Operators of a solvent cabinet take samples behind a small hinged hatch with a quarter-turn lock. The lock's cam needs something fixed to hook behind, and the hatch needs a stop.

- Datum: the lock's axis, and the back of the shut hatch.
- The cam's front face lies 14 mm behind the hatch's back. The cam is 16 mm wide and reaches 30 mm from the axis. Locked, it points at the side wall of the sample box; it turns 90 degrees upward to open.
- That wall is 1.5 mm sheet in 304 stainless, 34 mm from the axis.
- The lock's fixing nut reaches 13 mm from the axis and must swing out freely with the hatch.
- The shut hatch rests against this part, flush with the cabinet's front.
- Load: a finger pull on the key.
- NMP may drip on it.
- Yearly need: 40.

One dimension matters here: the depth between the hatch's back and the cam, 14 mm. I make the keeper 13.5 mm deep, so the hatch stops on its front face and the cam passes behind with 0.5 mm of play.

It is a slice of 40 x 12 flat bar in 304 stainless, which bears NMP and welds to the box's side wall. The saw cut sets the 13.5 mm, and at 40 a year nothing more is needed.

The 12 mm width reaches from the wall to 22 mm from the lock's axis. The cam therefore hooks behind it by 8 mm, while the lock's nut swings past with 9 mm to spare. With the cam turned up, only its half width of 8 mm points this way, and it clears by 14 mm.

The 40 mm height covers almost the whole sweep: the cam's tip leaves the keeper's edge √(30² − 22²) = 20 mm above the axis.

The model, in build123d:

```python
"""Lock keeper. The origin is the middle of its front face, which lies on the back of the shut hatch, 28 mm from the lock's axis and level with it. x points to the box's side wall, y up and z out of the cabinet."""

from build123d import *

Z = Vector(0, 0, 1)


def slab(w, h, z0, z1, r=0, at=((0, 0),), mode=Mode.ADD):
    with BuildSketch(Plane.XY.offset(z0)) as sketch:
        with Locations(*at):
            RectangleRounded(w, h, r) if r else Rectangle(w, h)
    extrude(sketch.sketch, z1 - z0, dir=Z, mode=mode)


PIECES = {}
SS304 = "stainless steel 304"


def title(make):
    return make.__name__.removeprefix("make_").replace("_", " ").capitalize()


def listed(entry):
    def enter(make):
        PIECES[title(make)] = entry if "bought" in entry else {"folder": make.__name__.removeprefix("make_"), **entry}
        return make
    return enter


def made(material=SS304, finish="stainless", **more):
    return listed({"material": material, "finish": finish, **more})


@made()
def make_lock_keeper():
    with BuildPart() as part:
        slab(12, 40, -13.5, 0)
    return part.part


result = make_lock_keeper()
```
